This housing joins a robot's wrist shaft to its rotating gripper and shelters the electronics between them. Coordinates are from the gripper's roll axis, x sideways, y up, z forward: the wrist shaft, 30 mm across, ends at x -42, y -10, z 0, with four M4 threads on 20 mm, one 3 mm dowel and a central cable. At z 24 the roll unit fits on four M3 screws at x -22 and 26, y -35 and 27, and two 3 mm dowels; a 22 mm motor reaches 102 mm back at x 18, y -22, and a 29 mm spindle to z -45. Inside go a 62 x 36 mm circuit board that needs cooling and a slip ring's stay; on top, at y 32, sit a camera bracket with two M4 screws and an M10 plug. The wrist gives 24 N m, in rain; 60 a year.

The circuit board, the slip ring's stay and the wrist's screws have to go in from one side, so I make an open box and leave the +x side for a cover. It is milled from a 6061 block: the shaft's seat and the roll unit's face need to be square to each other, and a mould for 60 a year won't pay.

The box runs from z -102 to 24, which holds the motor with room for its leads. Walls are 5 mm toward the wrist, 3.5 mm below and 4.5 mm on top. The ends are 8 mm thick and take the cover's and roll unit's M3 threads.

A 46 mm boss reaches to the wrist shaft. Its 30.03 mm recess, 3 mm deep, centres the shaft; four M4 screws from inside and the dowel hold it, and a 10 mm hole passes the cable.

The circuit board is screwed to the 5 mm wall beside the boss, which carries its heat away. Pocket corners have 6.5 mm radii, so a stout cutter can reach the 54 mm depth.

CAD program (OpenSCAD, mm):

```openscad
// Wrist body.

$fn = 96;
eps = 0.01;

ROLL_MODULE = 0.8;
ROLL_TEETH = 54;
ROLL_PINION_TEETH = 17;
ROLL_MOTOR_WAY = -50;
ROLL_OFF = 74;
ROLL_UP = 10;
BODY_X = [-28, 34];
BODY_Y = [-40, 32];
BODY_Z = [-102, 24];
STAY_Z = -51;
PLUG_AT = [-17, -82];
PITCH = [[2, 0.4], [2.5, 0.45], [3, 0.5], [4, 0.7], [5, 0.8], [6, 1], [8, 1.25], [10, 1.5]];
CLEAR = [[2, 2.4], [2.5, 2.9], [3, 3.4], [4, 4.5], [5, 5.5], [6, 6.6], [8, 9]];

function ring_of(d, count, start = 0) =
    [for (k = [0 : count - 1]) d / 2 * [cos(start + 360 * k / count), sin(start + 360 * k / count)]];
function grid(us, vs) = [for (u = us, v = vs) [u, v]];
function moved(places, by) = [for (p = places) p + by];
function both(v) = [-v, v];

MIDDLE = [[0, 0]];
WRIST_SCREWS = ring_of(20, 4, 45);
WRIST_DOWEL = ring_of(21, 1, 0);
BLOCK_SCREWS = grid([-22, 26], [-35, 27]);
ROLL_DOWELS = [[-22, -20], [14, 26]];
BODY_COVER_SCREWS = [[16, 20], [-5, 20], [20, -98], [-28, -98]];
DRIVER_SCREWS = grid(both(27.5), both(14.5));
MOUNT_SCREWS = grid([0], [-6, 12]);
ROLL_MOTOR_AT = ring_of(ROLL_MODULE * (ROLL_TEETH + ROLL_PINION_TEETH), 1, ROLL_MOTOR_WAY)[0];
WRIST_DRIVER_AT = [-4.5, -73.5];

axis = [-ROLL_UP, 0];
side = BODY_X[0];
lid = BODY_X[1] - 3;

function spot(way, level, p) =
    way[1] == "X" ? [level, p[0], p[1]] :
    way[1] == "Y" ? [p[0], level, p[1]] :
    [p[0], p[1], level];

// Rotation that takes +Z to "way"
function turn(way) =
    way == "+X" ? [0, 90, 0] :
    way == "-X" ? [0, -90, 0] :
    way == "-Y" ? [90, 0, 0] :
    [180, 0, 0];

module rect(us, vs, r) {
    translate([us[0] + r, vs[0] + r])
        offset(r = r)
            square([us[1] - us[0] - 2 * r, vs[1] - vs[0] - 2 * r]);
}

// Holes that go in along "way" from "level", through [diameter, depth] corners.
module sink(way, level, places, steps) {
    last = steps[len(steps) - 1];
    profile = concat(
        [[0, -eps], [steps[0][0] / 2, -eps]],
        [for (s = steps) [s[0] / 2, s[1]]],
        last[0] > 0 ? [[0, last[1]]] : []
    );
    for (p = places)
        translate(spot(way, level, p))
            rotate(turn(way))
                rotate_extrude()
                    polygon(profile);
}

module drill(way, level, places, d, depth, lead = 0) {
    sink(way, level, places,
        lead > 0 ? [[d + 2 * lead, 0], [d, lead], [d, depth]] : [[d, 0], [d, depth]]);
}

// Clearance holes for M screws, with a countersink if "sunk"
module clear(way, level, places, m, depth, sunk = false) {
    d = lookup(m, CLEAR);
    mouth = sunk ? [[2.24 * m, 0], [d, (2.24 * m - d) / 2]] : [[d, 0]];
    sink(way, level, places, concat(mouth, [[d, depth]]));
}

module tap(way, level, places, m, depth, through = false) {
    core = m - lookup(m, PITCH);
    deep = depth + 2 * lookup(m, PITCH);
    sink(way, level, places, concat(
        [[m, 0], [m, depth + (through ? eps : 0)]],
        through ? [] : [[core, depth], [core, deep], [0, deep + core / 2 * tan(20)]]
    ));
}

module body_section(c = 2.5) {
    polygon([
        [side + c, BODY_Y[0]], [lid, BODY_Y[0]],
        [lid, BODY_Y[1]], [side + c, BODY_Y[1]],
        [side, BODY_Y[1] - c], [side, BODY_Y[0] + c]
    ]);
}

difference() {
    union() {
        translate([0, 0, BODY_Z[0]])
            linear_extrude(BODY_Z[1] - BODY_Z[0])
                body_section();
        translate(spot("+X", 29 - ROLL_OFF, axis))
            rotate([0, 90, 0])
                cylinder(d = 46, h = side - (29 - ROLL_OFF) + eps);
    }
    translate([side + 5, 0, 0])
        rotate([90, 0, 90])
            linear_extrude(lid - side - 5 + eps)
                rect([BODY_Y[0] + 3.5, BODY_Y[1] - 4.5], [BODY_Z[0] + 8, BODY_Z[1] - 8], 6.5);

    drill("+X", 29 - ROLL_OFF, [axis], 30.03, 3, lead = 0.5);
    drill("-X", side + 5, [axis], 10, 19 + eps, lead = 1);
    clear("-X", side + 5, moved(WRIST_SCREWS, axis), 4, 19 + eps);
    drill("+X", 32 - ROLL_OFF, moved(WRIST_DOWEL, axis), 3, 6);
    drill("-Z", BODY_Z[1], MIDDLE, 32, 9);
    drill("-Z", BODY_Z[1], [ROLL_MOTOR_AT], 23, 15);
    tap("-Z", BODY_Z[1], BLOCK_SCREWS, 3, 6);
    drill("-Z", BODY_Z[1], ROLL_DOWELS, 3, 6);
    tap("-X", lid, BODY_COVER_SCREWS, 3, 7);
    tap("-X", side + 5, moved(DRIVER_SCREWS, WRIST_DRIVER_AT), 3, 5, through = true);
    tap("-Y", BODY_Y[1], [PLUG_AT], 10, 4.5, through = true);
    tap("-Y", BODY_Y[1], MOUNT_SCREWS, 4, 7, through = true);
    clear("-Y", BODY_Y[1], [[0, STAY_Z]], 3, 4.5 + eps, sunk = true);
}
```
